The operator of a glass lifter reads two vacuum gauges, a lamp and a horn on the back of the mast, and this part carries them. Take the midpoint between the gauges as datum. The gauges sit 22 mm either side, on G1/8 stubs 16 mm long that must also take a 4 mm nut and 7 mm of a hose union. Their leads pass 13 mm below, 14 mm either side, in grommets for 8 mm holes. The lamp is 75 mm above and the horn 57 mm below, each on an M12 stud 10 mm long with a 5 mm nut. The mast has windows behind these fittings, M5 threads 90 mm above and 88 mm below, 26 mm either side, and a flat 70 mm wide. Indoors; 150 a year.

Everything here should be piped and wired while the carrier is still in the fitter's hand, so it is a separate plate held by four screws. It is laser-cut from S235 and powder-coated.

The studs limit the thickness. On a gauge stub, 16 mm less a 4 mm nut and 7 mm of union leaves 5 mm. On the M12 studs, 10 mm less a 5 mm nut also leaves 5 mm. A 4 mm plate fits both with 1 mm spare, and it is stiff enough to tighten fittings against.

The plate is 70 mm wide, the full flat of the mast, so its edges don't overhang the rounded corners. Its 196 mm length puts 9 mm of steel beyond each screw's centre.

The gauges have 10 mm holes and the lamp and horn 12.5 mm, which is clearance for their threads. The lead holes are 8 mm, and the screw holes 5.5 mm. The corners are rounded to 5 mm.

The part in FreeCAD (millimetres):

```python
"""Gauge panel. x runs up the mast, y to the operator's left, and the back lies on z = 0; the midpoint between the gauges is at x = -205, y = 0."""

import FreeCAD as App
import Part
from FreeCAD import Vector

SIDES = (-1, 1)  # right, left
CLEAR = {3: 3.4, 4: 4.5, 5: 5.5, 6: 6.6, 8: 9, 10: 11, 12: 13.5}  # ISO 273 clearance holes
LAMP_S = -130
GAUGE_S = -205
HORN_S = -262
GAUGE_Y = 22
GAUGE_PANEL_S, GAUGE_PANEL_W, GAUGE_PANEL_T, GAUGE_PANEL_SCREWS = (-302, -106), 70, 4, [(s, side * 26) for s in (-293, -115) for side in SIDES]
GAUGE_LEAD = (GAUGE_S - 13, 14)
LEAD_GROMMET = 8


def holes(d, *places):
    return [Part.makeCylinder(d / 2, GAUGE_PANEL_T + 2, Vector(x, y, -1)) for x, y in places]


panel = Part.makeBox(
    GAUGE_PANEL_S[1] - GAUGE_PANEL_S[0],
    GAUGE_PANEL_W,
    GAUGE_PANEL_T,
    Vector(GAUGE_PANEL_S[0], -GAUGE_PANEL_W / 2, 0),
)
corners = [e for e in panel.Edges if abs(e.CenterOfMass.z - GAUGE_PANEL_T / 2) < 1e-6]
panel = panel.makeFillet(5, corners)
panel = panel.cut(
    holes(10, *((GAUGE_S, side * GAUGE_Y) for side in SIDES))
    + holes(LEAD_GROMMET, *((GAUGE_LEAD[0], side * GAUGE_LEAD[1]) for side in SIDES))
    + holes(12.5, (LAMP_S, 0), (HORN_S, 0))
    + holes(CLEAR[5], *GAUGE_PANEL_SCREWS)
)

result = panel
Part.show(result)
```
